- Lower skirt round the front half of a warehouse vehicle; it takes kicks and knocks, and holds the lower edge of the plastic cover.
- 1,000 a year; indoors, dusty floors.
- Datum: middle between the drive wheels, x forward, z from the ground, mm.
- Base plate inside it: z 21 to 27, sides at y = ±321.9, front bow R481.9 about x = −34, corners of two R36.9 rounds and a 30 degree facet.
- Cover above: lower edge at z = 65, sides at y = ±325.
- Wheel arches: R113 about x = 0, z = 77.5.
- Bumper and its backing need the front free from x = 264 on, up to z = 53. The backing rail reaches z = 62.
- Cover brackets: M3 screws at x = 161 and 191, z = 50, both sides.
- Earth leads: M4 at x = 176, z = 35, both sides.

Kicks and the weld to the base plate both speak for steel. The band is 3 mm S235, cut flat by laser and rolled to the vehicle's outline. Its outside lies flush with the cover at y = 325, and its inside at 322 leaves 0.1 mm to the base plate for welding.

It runs from z = 22 to 65 along the sides. Round the front only the strip above the bumper remains, 12 mm high, which laps the backing rail by 9 mm and is welded to it. One piece from arch to arch keeps that narrow strip in line with the sides.

The ends are cut to R114 about the axle, 1 mm clear of the arches. The threads are tapped straight into the sheet: 3 mm holds six turns of M3, enough for brackets that only locate a cover.

The part in CadQuery (millimetres):

```python
"""Front band."""

from math import atan2, cos, degrees, radians, sin, sqrt
import cadquery as cq

HALF_WIDTH = 325
NOSE_R, NOSE_CENTRE = 485, -34  # each end is bowed about a point behind the middle
CORNER_R, CORNER_X, FACET_ANGLE = 40, 275, 30
BAND_Z = 22
SEAM_Z = 65
SIDE_SCREW_X = 176
SIDE_SCREW_PITCH = 30
TAB_SCREW_Z, EARTH_Z = 50, 35
SLOT_X, SLOT_Z = 264, (32, 53)
BAND_T = 3
AXLE_Z = 77.5
ARCH_OUT = 113
ARCH_GAP = 1


def polar(r, angle, about=(0, 0)):
    return about[0] + r * cos(radians(angle)), about[1] + r * sin(radians(angle))


def corner_centres():
    """Centres of the two rounds at a corner, and the bearing at which the bowed end begins."""
    first = (CORNER_X, HALF_WIDTH - CORNER_R)
    dx, dy = first[0] - NOSE_CENTRE, first[1]
    along = dx * cos(radians(FACET_ANGLE)) - dy * sin(radians(FACET_ANGLE))
    facet = -along + sqrt(along**2 - dx**2 - dy**2 + (NOSE_R - CORNER_R) ** 2)
    second = polar(facet, -FACET_ANGLE, first)
    return first, second, degrees(atan2(second[1], second[0] - NOSE_CENTRE))


def plan(inset, z, start=-40):
    """The front half of the body from above, drawn in by inset."""
    first, second, bearing = corner_centres()
    r, facing = CORNER_R - inset, 90 - FACET_ANGLE
    side = [
        (start, first[1] + r),
        polar(r, 90, first),
        polar(r, (90 + facing) / 2, first),
        polar(r, facing, first),
        polar(r, facing, second),
        polar(r, (facing + bearing) / 2, second),
        polar(r, bearing, second),
    ]
    a, b, bc, c, d, de, e = side
    a2, b2, bc2, c2, d2, de2, e2 = [(x, -y) for x, y in side]
    return (
        cq.Workplane("XY", origin=(0, 0, z))
        .moveTo(*a)
        .lineTo(*b)
        .threePointArc(bc, c)
        .lineTo(*d)
        .threePointArc(de, e)
        .threePointArc((NOSE_CENTRE + NOSE_R - inset, 0), e2)
        .threePointArc(de2, d2)
        .lineTo(*c2)
        .threePointArc(bc2, b2)
        .lineTo(*a2)
        .close()
    )


def band():
    height = SEAM_Z - BAND_Z
    arch = (
        cq.Workplane("XZ", origin=(0, 0, AXLE_Z))
        .circle(ARCH_OUT + ARCH_GAP)
        .extrude(HALF_WIDTH + 1, both=True)
    )
    slot = cq.Workplane("XY", origin=(SLOT_X, 0, 0)).box(
        500 - SLOT_X, 800, SLOT_Z[1], centered=(False, True, False)
    )
    flank = cq.Workplane("XZ", origin=(0, -HALF_WIDTH, 0))
    # The same holes in the right and the left side
    return (
        plan(0, BAND_Z, start=50)
        .extrude(height)
        .cut(plan(BAND_T, BAND_Z, start=40).extrude(height))
        .cut(arch)
        .cut(slot)
        .copyWorkplane(flank)
        .pushPoints([(SIDE_SCREW_X + i * SIDE_SCREW_PITCH / 2, TAB_SCREW_Z) for i in (-1, 1)])
        .hole(3)
        .copyWorkplane(flank)
        .pushPoints([(SIDE_SCREW_X, EARTH_Z)])
        .hole(4)
    )


result = band()
```
